This is the floor of a hood that rides on two 40 mm wide profiles. Datum: the foot of the front wall's outer face, mid-width, on the profile tops; x forward, y across. 150 a year.

- Profiles: centred at y ±102.5, slots for M6 nuts.
- Hood walls: inner faces at y ±119.5 and x -3. The side walls are welded to the floor's edges.
- Rear pane: rises at 62 degrees from x -282; M4 screws 22 mm up it, y ±95.
- Motor bracket: 10 x 70 mm, centred at x -190, y -55, M5 threads 40 mm apart. Its belt pulls down with 400 N and passes at x -209, y -55, as a loop 12 x 41 mm.
- The traverse motor lies between the profiles. With its gearbox's flange it rises 2 mm above their tops, and its plugs rise 30 mm: x -162 to -13, y -22 to 58.
- Valve block: M4 screws at x -208, y 2.5 and 102.5.
- Cable chain's end, outside the wall: 90 mm wide, M4 screws at x -117 and -51, y -141.5. The wall has an opening there, 91 mm wide and 39 mm high from its foot.

Everything but the pane sits at one level, so this is a flat sheet with a single bend: a 32 mm lip at the rear that follows the pane's slope and takes its lower screws. A tongue, 90 mm wide and 46 mm long, runs out through the side wall's opening for the chain's end.

The belt decides the thickness. It pulls 400 N between profiles 165 mm apart, 27.5 mm from one edge. If a 70 mm strip carries it, 4 mm steel sees 49 N/mm² and gives 0.15 mm; 2 mm would give 1.2 mm and slacken the belt. Four millimetres also hold M4 threads for valve, chain and pane without nuts.

It is S235, laser-cut, bent and tapped. The belt gets a 20 x 50 mm slot, about 4 mm clear all round, and the traverse motor a notch open to the front. Four M6 screws hold it to the profiles.

The part in CadQuery (millimetres):

```python
"""Hood base."""

from math import cos, radians, sin, tan
import cadquery as cq


def both(size):
    return -size, size


def grid(xs, ys):
    """Every point that the x and y values give."""
    return [(x, y) for x in xs for y in ys]


CLEAR = {3: 3.4, 4: 4.5, 5: 5.5, 6: 6.6, 8: 9}
PROFILE_W = 40
CROSS_W = 245
PROFILE_Y = (CROSS_W - PROFILE_W) / 2
SCREW_Y = -55
X_BELT_X = -249
X_MOTOR_X = -225
X_PLATE_T = 10
X_PLATE_SCREWS = both(20)
HOOD_X = -40
HOOD_L = 282
HOOD_SLOPE = 62
HOOD_T = 3
HOOD_BASE_T = 4
LIP_L = 32
HOOD_SCREWS = grid((-250, -22), both(PROFILE_Y))
HOOD_NOTCH, TONGUE_L = (-166, -28, 64), 46
PANE_SCREWS = grid((22,), both(95))
VALVES, VALVE_SCREWS = (-208, PROFILE_Y - 50), both(50)
Z_CHAIN = (90, 35, 45, 60)
CHAIN_SIDE = 5
CHAIN_END = 30
Z_CHAIN_X = -124


def chain_screws(size):
    """Across the end link of a chain."""
    return both(size[0] / 2 - CHAIN_SIDE - 7)


SLOPE_COS, SLOPE_SIN = cos(radians(HOOD_SLOPE)), sin(radians(HOOD_SLOPE))


def on_slope(along):
    return -HOOD_L + along * SLOPE_COS, along * SLOPE_SIN


PANE = cq.Plane(origin=(-HOOD_L, 0, 0), xDir=(SLOPE_COS, 0, SLOPE_SIN), normal=(-SLOPE_SIN, 0, SLOPE_COS))
HOOD_INNER = CROSS_W / 2 - HOOD_T
TONGUE_X = Z_CHAIN_X - HOOD_X
TONGUE_HOLES = grid([TONGUE_X + x for x in chain_screws(Z_CHAIN)], [-CROSS_W / 2 - 4 - CHAIN_END / 2])
VALVE_HOLES = [(VALVES[0], VALVES[1] + y) for y in VALVE_SCREWS]
X_PLATE_HOLES = grid([X_MOTOR_X - X_PLATE_T / 2 - HOOD_X], [SCREW_Y + y for y in X_PLATE_SCREWS])

# bent sheet: the base with its sloping lip
lip_end = on_slope(LIP_L)
bend_x = -HOOD_L + HOOD_BASE_T / tan(radians(HOOD_SLOPE / 2))
base = (
    cq.Workplane("XZ", origin=(0, HOOD_INNER, 0))
    .polyline([
        lip_end,
        on_slope(0),
        (-HOOD_T - 4, 0),
        (-HOOD_T - 4, HOOD_BASE_T),
        (bend_x, HOOD_BASE_T),
        (lip_end[0] + HOOD_BASE_T * SLOPE_SIN, lip_end[1] - HOOD_BASE_T * SLOPE_COS),
    ])
    .close()
    .extrude(2 * HOOD_INNER)
    .edges(cq.selectors.NearestToPointSelector((bend_x, 0, HOOD_BASE_T)))
    .fillet(HOOD_BASE_T)
    .edges(cq.selectors.NearestToPointSelector((-HOOD_L, 0, 0)))
    .fillet(2 * HOOD_BASE_T)
)

tongue = cq.Workplane("XY").box(Z_CHAIN[0], TONGUE_L, HOOD_BASE_T, centered=(True, False, False))
base = base.union(tongue.translate((TONGUE_X, -HOOD_INNER - TONGUE_L, 0)))

# over the traverse motor
notch = cq.Workplane("XY").box(-HOOD_NOTCH[0], HOOD_NOTCH[2] - HOOD_NOTCH[1], HOOD_BASE_T, centered=False)
base = base.cut(notch.translate((HOOD_NOTCH[0], HOOD_NOTCH[1], 0)))

# passes the belt
belt = cq.Workplane("XY").box(20, 50, HOOD_BASE_T, centered=(True, True, False)).edges("|Z").fillet(2)
base = base.cut(belt.translate((X_BELT_X - HOOD_X, SCREW_Y, 0)))

for points, d in (
    (HOOD_SCREWS, CLEAR[6]),
    (X_PLATE_HOLES, CLEAR[5]),
    (TONGUE_HOLES + VALVE_HOLES, 4),
):
    base = base.cut(cq.Workplane("XY").pushPoints(points).circle(d / 2).extrude(HOOD_BASE_T))

base = base.cut(cq.Workplane(PANE).pushPoints(PANE_SCREWS).circle(4 / 2).extrude(-HOOD_BASE_T))

result = base
```
